- A bolted power joint passes through a circuit board. This part lets the M6 bolt, tightened to 6 Nm, press on metal only and feeds the board's copper.
- Datum: the board's upper face, z = 0. The board is 2 mm thick with a 13 mm hole, and the copper to be fed lies round it on the upper face.
- Above: a flat copper bar 18 mm wide, seated at z = 1.5.
- Below: a cable lug 14 mm wide or a 14 mm conical washer, which must stay clear of the laminate.
- Current: up to 100 A enters from the lug; half goes into the board and half on to the bar.
- 12,000 a year, used in a vehicle.

This is a short flanged tube, so it is turned and drilled from brass bar, then tinned for soldering and contact.

The flange is 17 mm across and 1.5 mm thick. It overlaps the 13 mm hole by 2 mm all round for the solder, and its top is the seat for the copper bar. The 12.8 mm body leaves 0.1 mm a side in the hole. It is 3.5 mm long, so it ends 1.5 mm below the board and holds the lug or washer off the laminate.

The bore is 6.6 mm, to clear the M6 bolt. At 6 Nm the bolt pulls with about 6 / (0.2 x 0.006) = 5,000 N. On the lower end face, 76 mm² inside its 0.3 mm chamfers, that is 66 MPa, which brass carries easily. The body's 94 mm² takes 100 A at about 1 A/mm².

The model, in CadQuery:

```python
"""Bush. Soldered into the board by its flange, so that the bolt clamps metal alone; z = 0 under the flange."""

import cadquery as cq

M6_CLEAR = 6.6
BREAK = 0.3
BUSH_HOLE = 13
BUSH_D, BUSH_L, FLANGE_D, FLANGE_T = BUSH_HOLE - 0.2, 3.5, 17, 1.5  # stands 1.5 proud of both faces

bush = (
    cq.Workplane("XY")
    .circle(FLANGE_D / 2)
    .extrude(FLANGE_T)
    .faces("<Z")
    .workplane()
    .circle(BUSH_D / 2)
    .extrude(BUSH_L)
    .faces("<Z")
    .workplane()
    .hole(M6_CLEAR)
    .faces("<Z or >Z")
    .edges()
    .chamfer(BREAK)
)

result = bush
```
